- Purpose: seals the flat glass window of an underwater camera. One lies on each side of the glass, and both should be the same piece.
- Glass: 86 mm across, 8 mm thick, in a recess of 87 mm bore.
- Behind the glass: a flat metal face with a 72 mm opening. In front: a flat face with a 66 mm opening.
- With the bezel screwed down metal to metal, each gap between glass and metal is 1.6 mm. That joint has no seal of its own.
- Sea water at up to 1.0 MPa from the front; air at about atmospheric pressure behind.
- The glass must never touch metal.
- 24 a year.

A flat ring does both jobs: it seals, and it beds the glass. I cut it from 2 mm nitrile sheet, which stands sea water. The 1.6 mm gap squeezes it by 0.4 mm, or 20%, and metal contact at the bezel fixes that squeeze whatever the fitter's torque.

The outside is 86 mm, like the glass, so the recess holds both within 0.5 mm of its centre. For the glass that is not enough: bare, it can slide those 0.5 mm, and its rim then touches the recess's wall. So before it goes in, the rim gets one turn of polyester tape, 0.2 mm thick and 6 mm wide, with its ends butted. Over the tape the glass measures 86.4 mm, which leaves 0.3 mm of play all round, and the tape keeps it 0.2 mm off the metal. Laid along the middle of the 8 mm rim, the tape ends 1 mm short of either face and so stays out from under the gaskets. The bore is 74 mm: as cut, the rubber lies 1 mm back from the edge of the 72 mm opening, and a band 6 mm wide is left. Squeezed, the band widens to about 7.5 mm. The recess's wall stops it after 0.5 mm outward, so the other 1 mm goes inward and brings the rubber up to the opening's edge.

At depth the water pushes the glass inward with up to 1.0 x π/4 x 86² = 5.8 kN. Over the ring's 1,508 mm² that is 3.9 MPa. The rear gasket then seals harder while the front one relaxes. Water also comes through the bezel's unsealed joint and round the glass, so the rear gasket is the only barrier, at any depth. A pressure test must confirm it.

At 24 a year a laser needs no die.

The part in build123d (millimetres):

```python
"""Camera gasket."""

from collections import namedtuple
from functools import cache
from build123d import *

Optic = namedtuple("Optic", "at d pcd bright glass aperture outside inside clamps clamp_d module_pcd anode")
CAMERA = Optic((-108, 333, 416), 110, 98, 6, 86, 66, ((76, -195, -150), (100, -150, -20), (110, -20, 0)), ((0, -195, -185), (50, -185, -24), (72, -24, 0)), (-50, -110), 100, 62, (0, 28.5, -195))
GASKET_T = 2
ON_BASE = (Align.CENTER, Align.CENTER, Align.MIN)


def gasket(optic):
    with BuildPart() as ring:
        Cylinder(optic.glass / 2, GASKET_T, align=ON_BASE)  # leaves the glass's rim bare: tape keeps that off the metal
        Hole(optic.inside[-1][0] / 2 + 1)
    return ring.part


@cache
def make_camera_gasket():
    return gasket(CAMERA)


result = make_camera_gasket()
```
